A lifting fan tilts on two stub shafts. This one also takes the push of the steering rod.

1. Datum: the fan's centre, with X along the tilt axis.
2. The fan has an upright flange, 3 mm thick, that stands out from the duct's wall at X = 63 mm and ends at X = 72 mm. It has 3.4 mm holes at X = 68, Z = ±8 mm.
3. The bearing is a 12.7 mm bore from X = 79 to 87 mm, with a 45° conical seat toward the fan. It opens in halves.
4. The rod's ball joint seats on a face at X = 107 mm, 25 mm straight above the axis, on a 2 mm screw.
5. The rod pushes and pulls with up to 100 N. The fan loads the shaft with 20 N across it.
6. Play in the bearing should be about 0.1 mm, greased.
7. An offcut of 6 mm carbon tube is available for each.
8. Four a year.

Fork, journal and horn are one ABS print, so no joint can slip between horn and fork. The fork is 13 mm thick, with a 3.2 mm slot for the flange and two bolt holes.

The part is printed standing on its horn, which so bends along its layers. The horn is 4 mm thick and about 12 mm wide where it leaves the hub. There 100 N × 17.7 mm gives 18 MPa, which ABS bears.

That position leaves the journal with its layers across the shaft, the weak way for bending. A 6.2 mm bore, 33 mm deep, therefore takes a glued carbon tube that runs from the horn's face through the bearing, to 2 mm short of the flange slot.

The journal is skimmed to 12.6 mm after printing, which gives the 0.1 mm of play. A 45° shoulder meets the bearing's conical seat and takes end thrust.

The part in build123d (millimetres):

```python
"""Horn pivot."""

from build123d import *

RAIL_D = 6
LEAD_IN = 0.5
CLEAR_D = 3.4
SLOT_PLAY = 0.2
STUB_D = 12.7
STUB_PLAY = 0.1
STUB_ROOT = 79
JOURNAL_D = STUB_D - STUB_PLAY  # turned; it runs in a reamed seat, on silicone grease
FORK_START, FORK_D, FORK_W = 63.5, 26, 13
CORE_START, GLUE_GAP = 74, 0.1
HORN_FACE, HORN_T, HORN_R = 107, 4, 25
FLANGE_R, FLANGE_T, FLANGE_HOLE, FLANGE_PITCH = 72, 3, 68, 16
X = Vector(1, 0, 0)
Y = Vector(0, 1, 0)
STANDING = (Align.CENTER, Align.CENTER, Align.MIN)


def block(x, y, z, mode=Mode.ADD):
    """A box between the limits x, y and z."""
    with Locations([(x[0], y[0], z[0])]):
        return Box(x[1] - x[0], y[1] - y[0], z[1] - z[0], align=Align.MIN, mode=mode)


def post(d, at, way, length, mode=Mode.ADD):
    with Locations(Plane(origin=at, z_dir=way)):
        Cylinder(d / 2, length, align=STANDING, mode=mode)


def mouth(d, at, way, width=LEAD_IN):
    """A 45 degree lead-in or countersink on a hole."""
    with Locations(Plane(origin=at, z_dir=way)):
        Cone(d / 2 + width, d / 2, width, align=STANDING, mode=Mode.SUBTRACT)


def hole(d, at, way, depth):
    post(d, at, way, depth, Mode.SUBTRACT)


def both(size):
    return -size / 2, size / 2


end = HORN_FACE
horn = True

shoulder = STUB_ROOT - (FORK_D - JOURNAL_D) / 2
with BuildPart() as part:
    with BuildSketch():
        Polygon((FORK_START, 0), (end, 0), (end, JOURNAL_D / 2 - LEAD_IN), (end - LEAD_IN, JOURNAL_D / 2),
                (STUB_ROOT, JOURNAL_D / 2), (shoulder, FORK_D / 2), (FORK_START, FORK_D / 2), align=None)
    revolve(axis=Axis.X)
    block((FORK_START, end), both(FORK_W), both(FORK_D + 2), Mode.INTERSECT)
    with BuildSketch():
        gap = (FLANGE_T + SLOT_PLAY) / 2
        Polygon((FORK_START, -gap - LEAD_IN), (FORK_START + LEAD_IN, -gap), (FLANGE_R, -gap), (FLANGE_R, gap),
                (FORK_START + LEAD_IN, gap), (FORK_START, gap + LEAD_IN), align=None)
    extrude(amount=FORK_D, both=True, mode=Mode.SUBTRACT)
    for z in both(FLANGE_PITCH):
        hole(CLEAR_D, (FLANGE_HOLE, -FORK_W / 2, z), Y, FORK_W)
    if horn:
        with BuildSketch(Plane.YZ.offset(end)):
            Circle(STUB_D / 2 + 1)
            Polygon((-7, 0), (7, 0), (3.8, HORN_R), (-3.8, HORN_R), align=None)
            with Locations((0, HORN_R)):
                Circle(4)
                Circle(1.1, mode=Mode.SUBTRACT)
        extrude(amount=-HORN_T)
    hole(RAIL_D + 2 * GLUE_GAP, (end, 0, 0), -X, end - CORE_START)
    mouth(RAIL_D + 2 * GLUE_GAP, (end, 0, 0), -X)

result = part.part
```
